A 23 kg spraying drone lands on two runners, often on mud and field ridges, and sometimes while still drifting forward or back. Design the runner. The datum is its middle, on its own axis.

1. Two legs stand on it, 200 mm ahead of the datum and 200 mm behind. A bracket for a spray boom stands at the datum. The feet of all three are hollowed to sit on a straight 22 mm round.
2. In a 2 g landing one runner takes 226 N, at worst in the middle between the legs.
3. It must ride over ridges in both directions.
4. It lives in mud, water and pesticide. A bought plug, made for 22 mm tube with a 1 to 2 mm wall, can close each open end.
5. 400 a year, and light.

The feet ask for a 22 mm round; low mass asks for a tube. With a 1 mm wall the section has 331 mm³, and the worst landing gives 226 x 400 / 4 / 331 = 68 MPa.

The tube is 6063, which bends and welds well. It is bent soft, welded to its legs and bracket, and only then aged to T6, so the joints aren't left soft. Paint follows, then a plug in each end, because the upturned ends would otherwise catch water and pesticide and hold them in the tube.

Both ends turn up by 45° on a 110 mm radius, five times the tube's diameter. The axis rises 79 mm, so either end climbs a ridge. Between the bends 459 mm stay straight, which puts both legs on straight tube. Overall the skid is about 724 mm long. There are no holes in it to weaken the middle.

CAD program (build123d, mm):

```python
"""Skid."""

import math
from build123d import *

LEG_D = 22
LEG_WALL = 1
LEG_BEND_R = 110
SKID_FLAT = 550
SKID_TIP = 112
SKID_RISE = 45


def skid_path():
    out, up = SKID_TIP * math.cos(math.radians(SKID_RISE)), SKID_TIP * math.sin(math.radians(SKID_RISE))
    return [Vector(0, -SKID_FLAT / 2 - out, up), Vector(0, -SKID_FLAT / 2, 0), Vector(0, SKID_FLAT / 2, 0), Vector(0, SKID_FLAT / 2 + out, up)]


corners = skid_path()
radius = LEG_BEND_R
outside = LEG_D
bore = LEG_D - 2 * LEG_WALL

with BuildPart() as tube:
    with BuildLine() as path:
        FilletPolyline(*corners, radius=radius)
    with BuildSketch(Plane(corners[0], z_dir=Vector(corners[1]) - Vector(corners[0]))):
        Circle(outside / 2)
        Circle(bore / 2, mode=Mode.SUBTRACT)
    sweep(path=path.wire())

result = tube.part
```
